In a delivery robot each drive wheel turns on a fixed steel axle, and this piece holds that axle under a 15 mm steel suspension arm. From the axle's centre, the arm's lower edge is 23.5 up, and an upright edge of the arm stands 35 to the rear. The axle is 25 in diameter with flats 21 apart, above and below, over a length of 36.2. A separate cap 20 thick closes the joint from below and must squeeze the axle.

The wheel pushes up with as much as 3.5 kN, 73 outboard of the flats' middle, and its motor and brake twist the axle with 60 N m. A fitter must be able to release the wheel from below. There is room for 40 along the axle. We make 600 a year.

The axle must neither turn nor rock, yet has to come out from below, so the seat is a block with an open channel. The channel is 25.1 wide and 20.5 deep. The flats are 21 apart, so the cap meets the axle 0.5 before it meets the seat, and all the screws' force goes into the flats, which also hold the 60 N m.

The block is 36 wide, to use the whole length of the flats, and 70 long, to bear against the arm's upright edge. It is 33.5 high, which leaves 13 mm of steel over the axle. Bright S355 flat bar is sawn, then milled and tapped, and it welds to the arm.

The wheel's push tries to lever the axle out about the seat's outer edge. The inner two of four M8 screws hold 3.5 x 55 / 27.5 = 7 kN, 3.5 each, an easy load. Their threads are 18 deep.

The part in CadQuery (millimetres):

```python
"""Axle seat. The channel takes the axle; it is shallower than the flats, so that the cap squeezes them.

x runs along the axle and y to the rear; z = 0 is the underside, 10 below the axle's centre.
"""

import cadquery as cq

SIDES = (1, -1)  # right (+x), then left
ENDS = (-1, 1)  # front, then rear
WHEEL_D = 203
AXLE_Z = WHEEL_D / 2
SEAT_W = 36
SEAT_L = 70
SEAT_TOP = 125
SEAT_GAP = 0.5
CAP_SCREWS = [(s * 9.5, e * 24) for s in SIDES for e in ENDS]
BEARING_BORE = 25
AXLE_FLATS = 21
PITCH = {3: 0.5, 4: 0.7, 5: 0.8, 6: 1, 8: 1.25, 10: 1.5}
CORE = {3: 2.5, 4: 3.3, 5: 4.2, 6: 5, 8: 6.8, 10: 8.5}
SEAT_THREAD = 18
EDGE = 0.5  # lead-in chamfer at the channel's mouth
UP = (True, True, False)


def holes(body, points, d, depth, face):
    """Holes that go into face."""
    return body.copyWorkplane(cq.Workplane(face)).pushPoints(points).hole(d, depth)


def tapped(body, points, d, depth, face):
    """Blind threads that go into face, drilled three pitches deeper."""
    body = holes(body, points, d, depth, face)
    return holes(body, points, CORE[d], depth + 3 * PITCH[d], face)


def below(z):
    """The underside at z, seen from below."""
    return cq.Plane((0, 0, z), (1, 0, 0), (0, 0, -1))


SEAT_LOW = AXLE_Z - AXLE_FLATS / 2 + SEAT_GAP
CHANNEL_W, CHANNEL_H = BEARING_BORE + 0.1, AXLE_FLATS - SEAT_GAP

seat = (
    cq.Workplane("XY")
    .box(SEAT_W, SEAT_L, SEAT_TOP - SEAT_LOW, centered=UP)
    .cut(cq.Workplane("XY").box(SEAT_W, CHANNEL_W, CHANNEL_H, centered=UP))
    .faces("<Z")
    .edges("|X")
    .filter(lambda e: abs(e.Center().y) < CHANNEL_W)
    .chamfer(EDGE)
)
seat = tapped(seat, CAP_SCREWS, 8, SEAT_THREAD, below(0))

result = seat
```
